- **Job:** keep a gantry's hollow beam square where it passes its load to a leg.
- **Beam:** 380 mm high and 250 mm deep, 8 mm wall, 4 mm inside corner radius. The tube has mill tolerances and a weld seam inside its top wall.
- **Position:** 354 mm in from the tube's open end, in line with gussets on the front and rear walls. It goes in from that end and must be fixed from there.
- **Load:** the carriage hangs in front of the beam and twists it with up to 1.4 kN m. The gussets pass this on as push and pull on the walls.
- **Surroundings:** closed in after assembly, dry.
- **Quantity:** 120 a year.

A tube under twist tries to lean into a parallelogram at its supports. A flat plate across the section stops that, so I laser-cut one from 6 mm S235 and weld it in.

The inside of the tube is nominally 234 x 364 mm. The plate is 229 x 359 mm. It slides in on the tube's floor, with 2.5 mm free at each side and 5 mm above. A closer fit could jam on a tube at the edge of its tolerance, 350 mm from the opening.

The corners are cut off by 15 mm, well clear of the tube's inside radius. A notch 40 mm wide and 8 mm deep in the top edge passes the seam, so the tube needs no grinding inside.

A 150 mm square window with round corners leaves at least 39 mm of plate on every side.

CAD program (build123d, mm):

```python
"""Beam diaphragm. Slides in on the tube's floor with room for its tolerance, and a notch for its seam.
Drawn lying flat: in the beam, y is up and z points to the tube's open end."""

from build123d import *

BEAM_D = 250
BEAM_H = 380
BEAM_WALL = 8
DIAPHRAGM_T = 6
DIAPHRAGM_WINDOW = 150
DIAPHRAGM_PLAY = 2.5


def slab(w, h, z0, z1, r, place=Location(), mode=Mode.ADD):
    """A plate with round corners."""
    with BuildSketch(Plane(place * Pos(0, 0, z0))) as outline:
        RectangleRounded(w, h, r)
    extrude(outline.sketch, amount=z1 - z0, mode=mode)


def diaphragm(w, h):
    """Keeps a box square."""
    with BuildPart() as part:
        with BuildSketch() as outline:
            Rectangle(w, h)
            chamfer(outline.vertices(), 15)
            RectangleRounded(DIAPHRAGM_WINDOW, DIAPHRAGM_WINDOW, 40, mode=Mode.SUBTRACT)
        extrude(amount=DIAPHRAGM_T)
    return part.part


w, h = (size - 2 * (BEAM_WALL + DIAPHRAGM_PLAY) for size in (BEAM_D, BEAM_H))
with BuildPart() as part:
    add(diaphragm(w, h))
    slab(40, 16, 0, DIAPHRAGM_T, 4, Pos(0, h / 2), Mode.SUBTRACT)

result = part.part
```
